Rubber safety strips run round a driverless vehicle, and a rail holds them to the chassis. This part is the longer rail at the tail. Lengths are from its inner end, heights from the floor.

- The inner end is square and stops at a scanner's opening.
- At the outer end it meets the side's rail in a 45° mitre; the bumper's outer corner lies at 894.
- Room in depth: the strip's back is 64 inside the bumper's outline, the chassis 74.
- Room in height: 40 to 104.
- The strip's foot, centred 57.5 high, has a neck 19 high and 2.5 long, then a barb 20.4 high and 4 deep. It must clip in and be replaceable.
- The chassis has M5 threads at 112, 307, 502 and 697, 87 high.
- Fixings must not stand out where people brush past.
- One per vehicle, 20 a year; the whole bumper needs about 9 m of this edge.

Nine metres of one constant edge on each vehicle, 180 m a year, justifies a section of its own. I extrude it in 6063-T6, saw the ends and anodise it.

The section fills the room of 10 × 64 mm. Its lower part is a slot with a 19 mm mouth and 29 mm of height inside. The barb snaps behind lips 2.5 mm thick and can be pulled out again.

Above the slot lies a closed hollow, 5 mm deep. Each screw passes the front wall through a 9.5 mm hole and clamps only the 2.5 mm back wall, through a 5.5 mm hole. An M5 cap head is 8.5 mm wide and 5 mm high, so it sinks into the hollow and nothing stands out. The upper front edge is bevelled.

The mitre leaves 830 mm of length at the front face and 820 mm at the back.

The model, in FreeCAD:

```python
"""Long tail rail."""

import math
import FreeCAD as App
import Part
from FreeCAD import Vector

AHEAD = Vector(0, -1, 0)


def tan(degrees):
    return math.tan(math.radians(degrees))


HALF_WIDTH = 782
BOTTOM, STRIP_H, STRIP_DEPTH = 40, 35, 64
STRIP_Z = BOTTOM + STRIP_H / 2
RAIL_TOP, RAIL_T, RAIL_WALL, RAIL_SCREW_Z = 104, 10, 2.5, 87
EDGE = STRIP_DEPTH + RAIL_T  # the chassis lies this far inside the bumper's outline
REAR_SCANNER_X, SCANNER_GAP = 200, 88
RUNS = {
    "long tail": (HALF_WIDTH + REAR_SCANNER_X - SCANNER_GAP, 0, 45, (112, 307, 502, 697)),
}
CLEAR = {5: 5.5}


def run_screws(run):
    return [Vector(s, EDGE - RAIL_WALL, RAIL_SCREW_Z) for s in RUNS[run][3]]


def outline(points):
    return Part.Face(Part.makePolygon(points + points[:1]))


def side_outline(points):
    """A face in y and z; extrudes toward +x."""
    return outline([Vector(0, y, z) for y, z in points])


def drill(places, d, depth, start=0):
    """Holes down the screws' axes, from start to depth under their heads."""
    return [Part.makeCylinder(d / 2, depth - start, p - AHEAD * start, -AHEAD) for p in places]


def rail_section():
    """An extrusion in y and z: a slot for the contact strip's foot, and above it a hollow that hides the screws."""
    face, back, w = STRIP_DEPTH, EDGE, RAIL_WALL
    slot = [(face, STRIP_Z + 9.5), (face + w, STRIP_Z + 9.5), (face + w, STRIP_Z + 14.5), (back - w, STRIP_Z + 14.5), (back - w, STRIP_Z - 14.5),
            (face + w, STRIP_Z - 14.5), (face + w, STRIP_Z - 9.5), (face, STRIP_Z - 9.5)]
    outer = [(face, BOTTOM), (back, BOTTOM), (back, RAIL_TOP), (face + 4, RAIL_TOP), (face + 1.2, RAIL_TOP - 1.2), (face, RAIL_TOP - 4), *slot]
    hollow = [(face + w, STRIP_Z + 17.5), (back - w, STRIP_Z + 17.5), (back - w, RAIL_TOP - 3), (face + w, RAIL_TOP - 3)]
    return outer, hollow


def mitre(length, first, last):
    plan = outline([Vector(0, 0, 0), Vector(length, 0, 0), Vector(length - 80 * tan(last), 80, 0), Vector(80 * tan(first), 80, 0)])
    return plan.extrude(Vector(0, 0, RAIL_TOP + 1))


run = "long tail"

length, *mitres = RUNS[run][:3]
outer, hollow = rail_section()
along = Vector(length, 0, 0)
rail = side_outline(outer).extrude(along).cut(side_outline(hollow).extrude(along))
rail = rail.common(mitre(length, *mitres))
rail = rail.cut(drill(run_screws(run), CLEAR[5], RAIL_WALL))
rail = rail.cut(drill(run_screws(run), 9.5, -RAIL_WALL, -RAIL_T))

result = rail.removeSplitter()
Part.show(result)
```
